A drawer panel in a 19 inch rack needs a top that closes its housing and stops the drawer when it is pushed home with up to 100 N. Measured from the middle (x), the front face (y) and the underside (z), the base's walls have their outsides at x = ±210.1 and y = 234.8, with M4 threads at z = 21.75, on the sides at y = 24, 60, 155 and 220 and at the back at x = ±60; rack ears lie against this part's sides at x = ±211.5, and its top may not pass z = 43.5 before coating. The drawer's stop edges, 1.2 mm thick at x = ±192.4, arrive at y = 10 and reach up to z = 41, its side walls behind them pass at z = 35.5, its back wall reaches z = 41 within x = ±180, the front plate's flange ends at y = 10, and cables leave at the back outside x = ±87; 4,000 a year.

The cover is 1.2 mm DC01, punched, folded and powder coated like any large sheet at 4,000 a year. Its side flanges lap over the base with 0.2 mm of room for the two coats, and 4.5 mm holes let the M4 screws find their threads.

The stop is folded from the top itself. At each end of the front edge a lug 20 mm wide turns down between 1.5 mm reliefs, with its face at y = 10. It ends at z = 36.5, so the drawer's side walls pass 1 mm below. The lugs start at x = 183, so the back wall passes between them. If one lug takes 100 N at its lower edge, the bending is about 640 N mm over 20 x 1.2² / 6 = 4.8 mm³, or 133 MPa.

The rear flange is only 158 mm wide, which leaves the cables' way out open.

The model, in CadQuery:

```python
"""Cover."""

import cadquery as cq

H = 43.5
MID = H / 2
T = 1.2
M4_CLEAR = 4.5
COVER_X, DEPTH, SEAM, SEAM_GAP = 211.5, 235, 10, 0.5
MOUTH = SEAM + SEAM_GAP
NOTCH_X, NOTCH_W, NOTCH_Y, RELIEF = 193, 23, 13.5, 1.5  # in each notch a lug is turned down, which stops the drawer
LUG_H = 7
BACK_FLANGE_W = 158
BACK_FLANGE_Z, SKIRT_Z = 14, 3  # lower edges of the cover
COVER_SCREW_YS, BACK_SCREW_XS = (155, 220), (-60, 60)
EAR_SCREW_YS = (24, 60)
SIDE_SCREW_YS = EAR_SCREW_YS + COVER_SCREW_YS

# top and sides, bent with an inside radius of T
cover = (
    cq.Workplane("XZ", origin=(0, DEPTH - T, 0))
    .moveTo(COVER_X, SKIRT_Z)
    .lineTo(COVER_X, H - 2 * T)
    .tangentArcPoint((COVER_X - 2 * T, H), relative=False)
    .lineTo(-COVER_X + 2 * T, H)
    .tangentArcPoint((-COVER_X, H - 2 * T), relative=False)
    .lineTo(-COVER_X, SKIRT_Z)
    .lineTo(-COVER_X + T, SKIRT_Z)
    .lineTo(-COVER_X + T, H - 2 * T)
    .tangentArcPoint((-COVER_X + 2 * T, H - T), relative=False)
    .lineTo(COVER_X - 2 * T, H - T)
    .tangentArcPoint((COVER_X - T, H - 2 * T), relative=False)
    .lineTo(COVER_X - T, SKIRT_Z)
    .close()
    .extrude(DEPTH - T - MOUTH)
)

back_flange = (
    cq.Workplane("YZ")
    .moveTo(DEPTH + T, BACK_FLANGE_Z)
    .lineTo(DEPTH + T, H - 2 * T)
    .tangentArcPoint((DEPTH - T, H), relative=False)
    .lineTo(DEPTH / 2, H)
    .lineTo(DEPTH / 2, H - T)
    .lineTo(DEPTH - T, H - T)
    .tangentArcPoint((DEPTH, H - 2 * T), relative=False)
    .lineTo(DEPTH, BACK_FLANGE_Z)
    .close()
    .extrude(BACK_FLANGE_W / 2, both=True)
)

notches = (
    cq.Workplane("XY", origin=(0, 0, H))
    .pushPoints([(-NOTCH_X, 0), (NOTCH_X, 0)])
    .box(NOTCH_W, 2 * NOTCH_Y, 2 * T)
)

lug = (
    cq.Workplane("YZ")
    .moveTo(NOTCH_Y, H)
    .lineTo(SEAM + 2 * T, H)
    .tangentArcPoint((SEAM, H - 2 * T), relative=False)
    .lineTo(SEAM, H - LUG_H)
    .lineTo(SEAM + T, H - LUG_H)
    .lineTo(SEAM + T, H - 2 * T)
    .tangentArcPoint((SEAM + 2 * T, H - T), relative=False)
    .lineTo(NOTCH_Y, H - T)
    .close()
    .extrude(NOTCH_W / 2 - RELIEF, both=True)
)

side_holes = (
    cq.Workplane("YZ")
    .pushPoints([(y, MID) for y in SIDE_SCREW_YS])
    .circle(M4_CLEAR / 2)
    .extrude(COVER_X, both=True)
)

back_holes = (
    cq.Workplane("XZ", origin=(0, DEPTH + T, 0))
    .pushPoints([(x, MID) for x in BACK_SCREW_XS])
    .circle(M4_CLEAR / 2)
    .extrude(2 * T)
)

result = (
    cover
    .union(back_flange)
    .cut(notches)
    .union(lug.translate((-NOTCH_X, 0, 0)))
    .union(lug.translate((NOTCH_X, 0, 0)))
    .cut(side_holes)
    .cut(back_holes)
)
```
